A hydraulic motor ships with its two large hose ports closed. The part wanted is the cover for one port. The fitter takes it off before connecting the hose.

- Port: a 32 mm bore in a flat machined face. All positions are from its centre.
- Bolts: four M14 x 20, 21 mm across flats, at the corners of a 31.8 x 66.7 mm rectangle. Their heads should rest on the cover across the full flats.
- A 1 mm rubber gasket with the cover's outline lies between cover and face.
- Room: 25 mm out from the port face, including the gasket and the 8.8 mm bolt heads.
- No working pressure: the motor never runs with the cover on.
- It must keep out dirt and water during transport and outdoor storage.
- Two per motor, 6,000 a year.

This cover sees no oil pressure. It only has to hold a gasket flat against the port face, so a plain sheet will do.

The bolts set the width. Their pattern is 31.8 mm wide and each head is 21 mm across flats, together 52.8 mm, so the cover is 53 mm wide. It is 94 mm long, with 10 mm corner radii. Beside the 32 mm port this leaves 10.5 mm of covered face at the narrowest place, enough for the gasket to seal on.

The four holes are 15 mm, which gives the M14 bolts 1 mm of play. At the long edges 3.1 mm of metal remains outside each hole, about one and a half times the 2 mm sheet, so the edge stands up to punching.

The part is flat and of one thickness, and 6,000 are needed a year. I blank it from DC01 sheet in a compound die, which cuts outline and holes in one stroke and keeps them true to each other. Tumbling takes off the burr, and paint protects the steel outdoors.

The model, in CadQuery:

```python
"""Port cover."""

import cadquery as cq

PORT_BOLTS = (31.8, 66.7)
PORT_COVER = (53, 94)
COVER_CORNER = 10
COVER_SHEET = 2
M14_HOLE = 15

thickness = COVER_SHEET

cover = (
    cq.Workplane("XY")
    .box(*PORT_COVER, thickness, centered=(True, True, False))
    .edges("|Z")
    .fillet(COVER_CORNER)
    .faces(">Z")
    .workplane(origin=(0, 0, thickness))
    .rarray(*PORT_BOLTS, 2, 2)
    .hole(M14_HOLE)
)

result = cover
```
